- Turns two circuits of 2.5 mm balls round at one end of a slide's moving body.
- Datum: x out from the body's end face, y from the centre plane, z from the balls' plane.
- Balls: loaded rows at y ±10.8, return bores of 3 mm at y ±4.7.
- Fixed rails: faces at y ±11.2, with an arched track round each loaded row. Base floor at z -4.5, base walls at y ±11.5.
- Above: the ball nut's flange at z 3.5.
- Body: M2.5 thread on the centre, 6.5 deep; 1.4 mm holes at y ±2.2, z 2.4, 2.5 deep.
- Inner guides: half spools 4.68 long, 4.48 high, 2.3 deep, pressed in at y ±7.75 with 0.08 mm of grip, with a moulding stub on one flange.
- Ball-retaining wires, 0.4 mm: come in at y ±12.35, z 0, cross the outer face to y ±9.8, then turn up.
- Overrun: a 6.4 mm bumper meets this end at x 5.6, z 1, with 136 N.
- 8,000 a year, two in each slide.

The curved ball ways and fine lips call for moulding, and sliding balls call for acetal.

Each way is a half turn of 3.05 mm radius and 3 mm bore, so it reaches 4.55 mm out. At 5.6 mm thickness about 1 mm of wall remains. A lip of 1.05 mm radius runs in each rail's track with 0.2 mm of play and lifts the balls out of it.

The central screw's head seats at 3.1 mm. An M2.5 cap head is 2.5 mm high, so it ends flush at 5.6 and the bumper presses mainly on steel.

Two 1.3 mm pegs, both above the screw, line the ways up with the bores and prevent upside-down fitting. The height of 6.6 mm leaves 1.2 mm over the floor and 0.2 mm under the nut's flange.

Notches over and under each guide clear its stub, so guides go in either way up. Grooves of 0.6 x 0.5 mm sink the wires' hooks.

The model, in build123d:

```python
"""Return cap. From the slider's end face at x = 0, about the balls' plane."""

import math
from build123d import *

CLEAR = {2: 2.4, 2.5: 2.9, 3: 3.4}  # ISO 273 clearance holes
SHUT_OFF = 3  # lean of the edges along which a mould's halves shut on each other


def both_sides(*spots):
    """Spots (y, z) and their mirror images across y = 0."""
    return [(side * y, z) for y, z in spots for side in (1, -1)]


BALL_D = 2.5
BALL_Y = 10.8
RETURN_Y = 4.7
RETURN_D = 3
TURN_Y, TURN_R = (BALL_Y + RETURN_Y) / 2, (BALL_Y - RETURN_Y) / 2
WIRE_D, WIRE_R, WIRE_PLAY = 0.4, 0.8, 0.1  # ball retainer: wire, radius of its bends, gap to the balls
WIRE_Y = BALL_Y + BALL_D / 2 + WIRE_PLAY + WIRE_D / 2
WIRE_HOOK_Y = 9.8
WIRE_GROOVE = (0.6, 0.5)
RETURN_CAP = (5.6, 21.8, 6.6)  # thick, wide, high
RETURN_SEAT = 3.1
RETURN_PEGS, RETURN_PEG_D, RETURN_PEG_L = both_sides((2.2, 2.4)), 1.4, 2  # from the balls' plane
SCOOP_PLAY, SCOOP_L = 0.2, 4.8  # a lip on each side of the cap runs in the base rail's track and lifts the balls out of it
TURN_GUIDE_W = 4.6
TURN_GUIDE_H = 4.4
TURN_GUIDE_R = 1.2
STUB_NOTCH = (1.8, 1.3)  # width and depth of the cap's notches, in which the stub of a guide's gate stands free
UP = (Align.CENTER, Align.CENTER, Align.MIN)


def outline(y0, y1, z0, z1, r=0):
    """A rectangle between two pairs of limits, with round corners."""
    with BuildSketch() as sketch:
        with Locations(((y0 + y1) / 2, (z0 + z1) / 2)):
            if r:
                RectangleRounded(abs(y1 - y0), abs(z1 - z0), r)
            else:
                Rectangle(abs(y1 - y0), abs(z1 - z0))
    return sketch.sketch


def disc(y, z, r):
    with BuildSketch() as sketch:
        with Locations((y, z)):
            Circle(r)
    return sketch.sketch


def drafted(sketch, start, end, angle, blend=0, plane=Plane.YZ):
    """The sketch at start, drawn to end along the plane's normal, narrowing by the draft angle; blend rounds its far edge."""
    with BuildPart() as body:
        extrude(sketch, amount=abs(end - start))
        if angle:
            draft(body.faces().sort_by(Axis.Z)[1:-1], Plane.XY, angle)
        if blend:
            fillet(body.faces().sort_by(Axis.Z)[-1].edges(), blend)
        if end < start:
            mirror(about=Plane.XY, mode=Mode.REPLACE)
    return plane.offset(start).location * body.part


def tapered(limits, r, narrow, wide, angle, blend=0, plane=Plane.YZ):
    """A drafted pocket or boss, given by the limits and corner radius of its narrow end."""
    grow = abs(wide - narrow) * math.tan(math.radians(angle))
    y0, y1, z0, z1 = *sorted(limits[:2]), *sorted(limits[2:])
    return drafted(outline(y0 - grow, y1 + grow, z0 - grow, z1 + grow, r and r + grow), wide, narrow, angle, blend, plane)


def facing(way, x, spots):
    """Places at (x, y, z) for each spot (y, z), with their own z along +x or -x."""
    return [Location((x, y, z), (0, 90 * way, 0)) for y, z in spots]


def guide_flanges(grip=0):
    """The outline of a return guide, and its mirror image behind x = 0."""
    with BuildPart() as flanges:
        with BuildSketch():
            RectangleRounded(TURN_GUIDE_W, TURN_GUIDE_W + grip, TURN_GUIDE_R)
        extrude(amount=(TURN_GUIDE_H + grip) / 2, both=True)
    return flanges.part


def ball_turns():
    """The ways of the balls in a return cap, each with the seat of its return guide."""
    with BuildPart() as turn:
        Cylinder(TURN_R, RETURN_D)
        Torus(TURN_R, RETURN_D / 2)
        add(guide_flanges())
    return [Pos(0, side * TURN_Y) * turn.part for side in (1, -1)]


def stub_notches():
    """Over and under each return guide, which so goes in either way up; its flanges close them."""
    (wide, deep), reach = STUB_NOTCH, RETURN_CAP[2] / 2 + 1
    return [tapered((side * TURN_Y - wide / 2, side * TURN_Y + wide / 2, -reach, reach), 0, deep, -1, SHUT_OFF) for side in (1, -1)]


def wire_grooves():
    """In a return cap's outer face: from each side inward, then upward, for the hooks of the ball retainers."""
    (wide, deep), (thick, _, high) = WIRE_GROOVE, RETURN_CAP
    hook, bend = WIRE_HOOK_Y + WIRE_D / 2, WIRE_R - WIRE_D / 2
    with BuildPart() as grooves:
        with BuildSketch(Plane.YZ.offset(thick - deep)) as plan:
            Polygon((hook - wide, -wide / 2), (WIRE_Y, -wide / 2), (WIRE_Y, wide / 2), (hook, wide / 2), (hook, high), (hook - wide, high), align=None)
            fillet([v for v in plan.vertices() if (v.X, v.Y) == (hook, wide / 2)], bend)
        extrude(amount=deep)
        mirror(about=Plane.XZ)
    return grooves.part


thick, wide, high = RETURN_CAP
with BuildPart() as cap:
    add(drafted(outline(-wide / 2, wide / 2, -high / 2, high / 2, 0.6), 0, thick, 1, 0.4))
    for side in (1, -1):
        add(drafted(disc(side * BALL_Y, 0, BALL_D / 2 - SCOOP_PLAY), 0, SCOOP_L, 0.6))
    add([*ball_turns(), *stub_notches(), wire_grooves()], mode=Mode.SUBTRACT)
    add(tapered((-2.6, 2.6, -high, high), 0, RETURN_SEAT, thick + 1, 2), mode=Mode.SUBTRACT)
    with Locations(*facing(1, thick, [(0, 0)])):
        Hole(CLEAR[2.5] / 2)
    with Locations(*facing(-1, 0, RETURN_PEGS)):
        Cylinder(RETURN_PEG_D / 2 - 0.05, RETURN_PEG_L, align=UP)
    chamfer(cap.edges().group_by(Axis.X)[0], 0.3)

result = cap.part
```
